The return belt is steered by shifting the ends of its rollers. Each roller end is held by an M8 flange bolt, which passes through a slot in the conveyor's wall into the shaft. The slot is 9 mm high and 21 long, so that the bolt can move 6 either way.

We need a piece under the bolt's head that spans the slot, keeps it covered in every position, and lets a fitter knock the roller end along with a hammer while the bolt is slack.

From the middle of the slot, the wall's outer face is flat down to its lower edge at 31, and along the belt to a rib at 86, which stands out up to 32. On the incline's far side the emergency stop's pull cord, 3 thick, runs along the belt, 26.5 off the wall and 12 below the slot's middle. The bolt's flange is 18 across, and a socket must fit over its head.

Belt and roller put about 46 N on each end: (4.2 kg/m x 1.6 m + 2.75 kg) x 9.81 / 2. Dust is constant. At 16 a machine, 4,800 are needed a year.

An angle with one bend does the whole job: 3 mm S235, laser-cut, folded and powder-coated.

The upright leg is 89 long and 40 high, with a 9 hole for the M8 bolt. The slot ends 10.5 from its middle. With the bracket shifted the full 6, its nearer end still reaches 38.5 from the middle, so the slot never opens to dust. The leg also gives the bolt's flange solid metal to clamp on, where the slot alone would leave it only two edges.

The lip stands out 20 along the top. Its ends are what the fitter strikes, so the hammer stays off the bolt and the wall. Between the lip's end and the rib there is only 86 - 44.5 = 41.5, too little for a hammer's head. From that side the fitter strikes a drift, held slantwise past the rib. The hole lies 18 below the lip's upper face. That leaves 6 between the lip and the bolt's flange, and a socket goes on. Where the pull cord passes, the socket must be under 2 x (12 - 1.5) = 21 across, as one for a 3/8 inch drive is.

The roller's 46 N rests on the slot's edge through the bolt. The bracket only has to hold by friction along the belt.

CAD program (FreeCAD, mm):

```python
"""Roller bracket. Covers the tracking slot; it is knocked along by its lip to steer the return run."""

import math

import FreeCAD as App
import Part
from FreeCAD import Vector

CLEAR = {4: 4.5, 5: 5.5, 6: 6.6, 8: 9, 10: 11, 12: 13.5, 16: 17.5}
BED_T = 3
ROLLER_BRACKET_L, ROLLER_BRACKET_Z, ROLLER_BRACKET_LIP = 89, (-22, 18), 20


low, top = ROLLER_BRACKET_Z
y = -ROLLER_BRACKET_L / 2
inner = BED_T
outer = inner + BED_T
bend = Vector(outer, y, top - outer)
middle = Vector(-math.sqrt(0.5), 0, math.sqrt(0.5))

# Section of the folded sheet, in x and z
p1 = Vector(ROLLER_BRACKET_LIP, y, top)
p2 = Vector(outer, y, top)
p3 = Vector(0, y, top - outer)
p4 = Vector(0, y, low)
p5 = Vector(BED_T, y, low)
p6 = Vector(BED_T, y, top - outer)
p7 = Vector(outer, y, top - BED_T)
p8 = Vector(ROLLER_BRACKET_LIP, y, top - BED_T)
section = Part.Wire([
    Part.LineSegment(p1, p2).toShape(),
    Part.Arc(p2, bend + middle * outer, p3).toShape(),
    Part.LineSegment(p3, p4).toShape(),
    Part.LineSegment(p4, p5).toShape(),
    Part.LineSegment(p5, p6).toShape(),
    Part.Arc(p6, bend + middle * inner, p7).toShape(),
    Part.LineSegment(p7, p8).toShape(),
    Part.LineSegment(p8, p1).toShape(),
])
bracket = Part.Face(section).extrude(Vector(0, ROLLER_BRACKET_L, 0))

hole = Part.makeCylinder(CLEAR[8] / 2, BED_T + 2, Vector(-1, 0, 0), Vector(1, 0, 0))
bracket = bracket.cut(hole)

result = bracket
Part.show(result)
```
